A gripper's gear housing has a service hatch, 10 × 28 mm with 4.2 mm corner radii, and this part keeps dust and splashes out and grease in. Round the hatch runs a rebate 1 mm deep, 13.6 × 31.6 mm outside with 6 mm corner radii, concentric with the opening. A flat 1.5 mm aluminium cover, held by two M2 screws 18 mm apart across the hatch, lands on the metal round the rebate. The hatch must stay clear, because a pin is driven through it. The cover comes off only for repair. We need 1,200 a year.

Two small screws must close the joint, so the seal has to be soft. I choose closed-cell chloroprene foam, which needs little force, does not soak up splashes and stands the grease. EPDM foam would swell in it.

The sheet is 1.5 mm thick. In the 1 mm rebate it is squeezed by a third, and the cover still lands on metal, so the screws cannot crush it further.

The ring is 1.6 mm wide. Its outside is 13.4 × 31.4 mm, which leaves 0.1 mm all round for dropping it in. Its inside is 10.2 × 28.2 mm, just outside the hatch, so nothing hangs in the pin's way.

It is cut from sheet by water jet, not by laser, which would drive hydrogen chloride out of the chloroprene. The jet needs no die, and a plain closed ring has no joint to leak.

The model, in FreeCAD:

```python
"""Lobe gasket."""

import FreeCAD as App
import Part
from FreeCAD import Vector

SLOT_W = 10
SLOT_CORNER = 4.2
HATCH_H = 28
GASKET_T = 1.5
GASKET_W = 1.6
GASKET_PLAY = 0.1
GASKET_LEDGE = 1.8


def panel(width, height, radius):
    box = Part.makeBox(width, height, GASKET_T, Vector(-width / 2, -height / 2, 0))
    corners = [e for e in box.Edges if e.BoundBox.ZLength > GASKET_T / 2]
    return box.makeFillet(radius, corners)


def lobe_seat(ledge):
    return panel(SLOT_W + 2 * ledge, HATCH_H + 2 * ledge, SLOT_CORNER + ledge)


outer = lobe_seat(GASKET_LEDGE - GASKET_PLAY)
inner = lobe_seat(GASKET_LEDGE - GASKET_PLAY - GASKET_W)

result = outer.cut(inner)
Part.show(result)
```
